Water must not get into a servo motor under its power socket, which is screwed to a flat aluminium wall. Datum: middle of the socket, x across the motor, y toward its front.

- Socket underside: 27.4 × 17.4 with 2.4 corners, and round ears of radius 5 centred at x = ±11, blended in at 1.2.
- Two feet, 4.2 across, at x = ±11, stand on the wall and hold the socket 0.8 mm off it.
- Wires pass through a window in the wall, 12.8 × 8 with 1.5 corners, centred at y = −0.8.
- IP67. The wall reaches about 112 °C.
- The wall's rear edge is at y = −9.8.
- One per motor, 50,000 a year.

The feet fix the gap at 0.8 mm, so the sheet's thickness alone sets the squeeze. Solid silicone of 1 mm is pressed by 20%, enough to seal on a machined or extruded face, and it keeps its spring at 112 °C. A flat shape like this is die-cut from sheet.

The outline follows the socket and stands 0.4 mm outside it, so a small shift in assembly doesn't uncover the rim. It still ends 0.7 mm short of the wall's rear edge.

The opening matches the window, which leaves the widest possible land. The narrowest place is between the window and the holes for the feet, 2.1 mm. Those holes are 5 mm, which clears the feet by 0.4 mm all round. Die-cutting holds a hole in soft sheet to about ±0.25 mm, and silicone spreads when it is pressed. Holes of 4.3 mm would leave 2.45 mm beside the window, but clear the feet by only 0.05 mm on each side: rubber could then get under a foot, widen the gap and ease the squeeze.

CAD program (build123d, mm):

```python
"""Socket gasket."""

from build123d import *

WINDOW = (12.8, 8, 1.5)             # under the power socket: across, along, corner
GASKET_T = 1
Z_POWER = 72.7
POWER_BASE = (27.4, 17.4)
POWER_BASE_R = 2.4
POWER_EAR_R = 5
POWER_BLEND_R = 1.2
POWER_SCREWS = 22
POWER_STOP_D = 4.2
Z_WINDOW = Z_POWER + 0.8


def power_outline():
    with BuildSketch(mode=Mode.PRIVATE) as outline:
        RectangleRounded(*POWER_BASE, POWER_BASE_R)
        with GridLocations(POWER_SCREWS, 0, 2, 1):
            Circle(POWER_EAR_R)
        fillet(outline.vertices().filter_by(lambda v: 1 < abs(v.Y) < POWER_EAR_R), POWER_BLEND_R)
    return outline.sketch


with BuildPart() as gasket:
    with BuildSketch():
        add(power_outline())
        offset(amount=0.4)
        with Locations((0, Z_POWER - Z_WINDOW)):
            RectangleRounded(*WINDOW, mode=Mode.SUBTRACT)
        with GridLocations(POWER_SCREWS, 0, 2, 1):
            Circle((POWER_STOP_D + 0.8) / 2, mode=Mode.SUBTRACT)  # room for the die's tolerance and the silicone's spread
    extrude(amount=GASKET_T)

result = gasket.part
```
